- Carries all parts of a small indoor robot car, and meets walls before its card body does.
- Datum: centre line, 3 mm ahead of the axle; y rearward, mm. Sides mirror unless noted.
- Motor hangers: 3 thick, 14 wide, heads 20 wide on top; at y 23.5, x 25.2–28.2 (dropped in) and 47–50 (slid in sideways). An M3 nut inboard of the inner one, its centre 2.5 below the plate's underside, needs a spanner.
- M3 screws: castor (±15, 107.5 and 130.5); board (±22, −49.5), (±20, 11.5); cells (±22.5, 75). M6 switch: (10, 37) only.
- Motor plug, 7.4 × 5, passes near (28, 39.5).
- Body hooks: 1.5 thick, x 43.25, y −32 to −20 and 79 to 91, 6 mm toes forward; grip 3.5 at most. Latch: 16 wide, y 125.4–130.4.
- Bonnet nose: y −76. Tyres: x 53.5–78.5, from y −29.5.
- Load: 6.4 N midway between axle and castor, which are 116 apart.
- 3,000 a year.

Every interface is a hole, slot or edge in one plane, so a flat sheet does the job. I laser-cut it from 3 mm extruded acrylic and leave the masking paper on. The thickest sheet with its papers is 3.5 mm, which the hooks still grip.

The plate is 100 mm wide, so the outer hangers enter notches open to its edge. The inner ones get closed slots, each with a 13 × 12 mm window for the spanner. The window is narrower than the hanger, which therefore stays in its slot. These cuts leave 61 mm of width. Even the full midspan moment, 6.4 × 116 / 4 = 186 N·mm, gives only 2.0 MPa there.

Hook slots are 3 × 19 mm: neck, toe and 0.5 mm of play at each end. The latch's slot ends just behind its tip, so the body cannot slide back.

The nose reaches y −77, 1 mm ahead of the bonnet. Wings 159 mm across stand 12.5 mm ahead of the tyres and shield them. Each wing also has a slanted slot.

The model, in build123d:

```python
"""Chassis plate. Extruded acrylic, with its brown masking paper left on."""

import math
from build123d import *

AXLE_Y = 3
CASE_T = 18.8
MOUNT_X = -20.5
PLATE_T, PLATE_W = 3, 100
PLATE_NOSE, NOSE_R, NOSE_W = -77, 170, 104
WING_SPAN, WING_Y, WING_TIP_R = 160, -42, 1.5
WING_SLOT = ((49, -61), (66, -50))
WING_SLOT_W = 3
PLATE_TAIL, TAIL_R = 138, 28
M3_CLEAR = 3.4
LEAD_HOLE_AT, LEAD_HOLE_D = (28, 39.5), 10  # passes a motor's plug
KEY_W = 14
KEY_PLAY = 0.3
NUT_ROOM = (13, 12)  # for a spanner or a short socket on the inner key's upper nut; narrower than the key, which stays in its slot
CASE_X = PLATE_W / 2 - PLATE_T - CASE_T  # inboard face of a gearbox
KEY_Y = AXLE_Y - MOUNT_X
CARD = 1.5
FOLD_R = 2 * CARD  # outside of a crease
BODY_W = 88
CAB_BACK = 113
CUT_R = 0.5
HOOK_W = 12
HOOK_TOE = 6
HOOK_SLOT_W, END_PLAY = 3, 0.5
HOOK_YS = (-26, 85)
LATCH_W, LATCH_Z, LATCH_ANGLE, LATCH_DROP = 16, 8, 60, 2.5  # tongue of the cab's back, which falls into the plate and bars the way back
SIDE_X = BODY_W / 2
HOOK_SLOT_L = HOOK_W + HOOK_TOE + 2 * END_PLAY
LATCH_REST, LATCH_TIP = (CAB_BACK - CARD + (LATCH_Z + depth) * math.tan(math.radians(LATCH_ANGLE)) for depth in (0, LATCH_DROP))  # y of its underside at the deck and at its end
CASTOR_Y = 119
CASTOR_HOLES = (30, 23)
HOLDER_Y = 75
CELL_PITCH = 15
CELL_XS = [(k - 1.5) * CELL_PITCH for k in range(4)]
HOLDER_SCREW_XS = (CELL_XS[0], CELL_XS[-1])
SWITCH_AT, SWITCH_HOLE = (10, 37), 6.2
BOARD_Y = -16.5
BOARD_HOLES = [(side * x, y) for x, y in ((22, -33), (20, 28)) for side in (-1, 1)]  # it fits one way round


def inside(corners):
    """The inner face of a strip of card whose outer face runs clockwise through corners (u, v, radius)."""
    ways = [(Vector(*b[:2]) - Vector(*a[:2])).normalized() for a, b in zip(corners, corners[1:])]
    normals = [Vector(w.Y, -w.X) for w in ways]
    shifts = [(a + b) * (CARD / (1 + a.dot(b))) for a, b in zip(normals[:1] + normals, normals + normals[-1:])]
    return [(u + s.X, v + s.Y, max(radius - CARD, 0)) for (u, v, radius), s in zip(corners, shifts)]


def latch_section():
    """Underside (y, z) of the latch, from its tip up into the cab's back. Its crease springs it down; a finger lifts it to free the shell."""
    return [(LATCH_TIP, -LATCH_DROP, 0), (CAB_BACK - CARD, LATCH_Z, FOLD_R), (CAB_BACK - CARD, LATCH_Z + FOLD_R, 0)]


def grid(width, length, y=0):
    return [(u * width / 2, y + v * length / 2) for u in (-1, 1) for v in (-1, 1)]


BOARD_POSTS = [(x, y + BOARD_Y) for x, y in BOARD_HOLES]
CASTOR_POSTS = grid(*CASTOR_HOLES, CASTOR_Y)

half = PLATE_W / 2
shoulder = (NOSE_W / 2, PLATE_NOSE + NOSE_R - math.sqrt(NOSE_R**2 - (NOSE_W / 2) ** 2))
with BuildPart() as plate:
    with BuildSketch() as outline:
        with BuildLine():
            nose = RadiusArc((0, PLATE_NOSE), shoulder, -NOSE_R)
            TangentArc(shoulder, (WING_SPAN / 2, WING_Y), tangent=nose % 1)
            Polyline((WING_SPAN / 2, WING_Y), (half, WING_Y), (half, PLATE_TAIL), (0, PLATE_TAIL), (0, PLATE_NOSE))
        make_face()
        for corner, radius in (((WING_SPAN / 2, WING_Y), WING_TIP_R), ((half, WING_Y), PLATE_T), ((half, PLATE_TAIL), TAIL_R)):
            fillet(outline.vertices().sort_by_distance((*corner, 0))[0], radius)
        SlotArc(Edge.make_line(*WING_SLOT), WING_SLOT_W, mode=Mode.SUBTRACT)
        with Locations((half, KEY_Y)):  # outer key
            Rectangle(2 * PLATE_T, KEY_W + KEY_PLAY, mode=Mode.SUBTRACT)
        with Locations((CASE_X + KEY_PLAY, KEY_Y)):  # inner key
            Rectangle(PLATE_T + 3 * KEY_PLAY, KEY_W + KEY_PLAY, align=(Align.MAX, Align.CENTER), mode=Mode.SUBTRACT)
        with Locations((CASE_X - PLATE_T / 2, KEY_Y)):
            RectangleRounded(NUT_ROOM[0] + PLATE_T / 2, NUT_ROOM[1], 1, align=(Align.MAX, Align.CENTER), mode=Mode.SUBTRACT)
        with Locations(*[(SIDE_X - CARD / 2, y + HOOK_TOE / 2) for y in HOOK_YS]):  # the body's hooks
            RectangleRounded(HOOK_SLOT_W, HOOK_SLOT_L, CUT_R, mode=Mode.SUBTRACT)
        with Locations(LEAD_HOLE_AT):
            Circle(LEAD_HOLE_D / 2, mode=Mode.SUBTRACT)
        mirror(about=Plane.YZ)
        with Locations((0, LATCH_REST)):  # the latch lies on this slot's front edge, and butts on its rear wall
            RectangleRounded(LATCH_W + HOOK_SLOT_W, inside(latch_section())[0][0] + END_PLAY - LATCH_REST, CUT_R, align=(Align.CENTER, Align.MIN), mode=Mode.SUBTRACT)
    extrude(amount=PLATE_T)
    with Locations(*BOARD_POSTS, *CASTOR_POSTS, *[(x, HOLDER_Y) for x in HOLDER_SCREW_XS]):
        Hole(M3_CLEAR / 2)
    with Locations(SWITCH_AT):
        Hole(SWITCH_HOLE / 2)

result = plate.part
```
